- One sheet of the core of a small brushless motor; the core is just under 5 mm high, and 12,000 cores are made a year.
- The core bonds onto a 5 mm tube, and twelve magnets turn round it on an 11.4 mm inner circle.
- Nine teeth, each wound with 14 turns of 0.25 mm wire over a 0.05 mm insulating coat; three coils in series make a phase, and the phases are joined in delta.
- The motor must give 4,500 rpm per volt and runs at 45,000 rpm, so the flux alternates at 4,500 Hz.
- The sheets are stacked on a mandrel, and their teeth must line up.
- Low cost matters more than the last watt. Air from the propeller cools the core.

At 14 sheets a core, 168,000 a year, a progressive die is the only sensible tool. I stamp 0.35 mm M270-35A from strip that carries a bonding varnish, so the stack bakes into one core. At 4,500 Hz, 0.2 mm sheet would have a third of the eddy loss, but a core would need 25 dearer sheets. The heat and the speed constant have to be measured.

The disc is 11 mm across, which leaves a 0.2 mm air gap. For 4,500 rpm per volt with six pole pairs and 42 turns in a phase, a tooth must carry about 8.4 µWb. Over 1.1 x 4.9 mm that is 1.6 T, near the steel's knee, so I don't go narrower; wider teeth would take room from the copper.

The slot mouths are 0.9 mm, wide enough to wind 0.25 mm wire through. The bore is 5.04 mm, for glue. Its 0.3 mm deep key notch lies behind a tooth, where the yoke has most steel.

CAD program (CadQuery, mm):

```python
"""Stator lamination."""

import math
import cadquery as cq

TUBE_D = 5
STATOR_D = 11
SHEET_T = 0.35
TEETH = 9
TOOTH_W = 1.1
TIP_T = 0.55
SLOT_MOUTH = 0.9
YOKE_D = 6.3
KEY_D = 0.6
BOND = 0.04


def flank(r):
    """The point at radius r on the side of the tooth above the x axis."""
    angle = math.pi / TEETH - math.asin(TOOTH_W / 2 / r)
    return r * math.cos(angle), r * math.sin(angle)


def stator_slot():
    """One slot, which lies about the x axis."""
    neck, mouth = STATOR_D / 2 - TIP_T, SLOT_MOUTH / 2
    side = [flank(YOKE_D / 2), flank(neck), (neck + 0.1, mouth), (STATOR_D / 2 + 0.5, mouth)]
    return (
        cq.Workplane("XY")
        .polyline([*((x, -y) for x, y in side), *reversed(side)])
        .close()
        .extrude(SHEET_T)
        .edges("|Z").edges(">>X[2]").fillet(0.18)
        .edges("|Z").edges(">>X[0] or >>X[1]").fillet(0.2)
    )


def make_stator_lamination():
    sheet = (
        cq.Workplane("XY")
        .circle(STATOR_D / 2)
        .circle((TUBE_D + BOND) / 2)
        .extrude(SHEET_T)
    )
    # the stacking mandrel's key lines the teeth up
    key = cq.Workplane("XY").center((TUBE_D + BOND) / 2, 0).circle(KEY_D / 2).extrude(SHEET_T)
    sheet = sheet.cut(key)

    slot = stator_slot()
    for i in range(TEETH):
        sheet = sheet.cut(slot.rotate((0, 0, 0), (0, 0, 1), (i + 0.5) * 360 / TEETH))
    return sheet


result = make_stator_lamination()
```
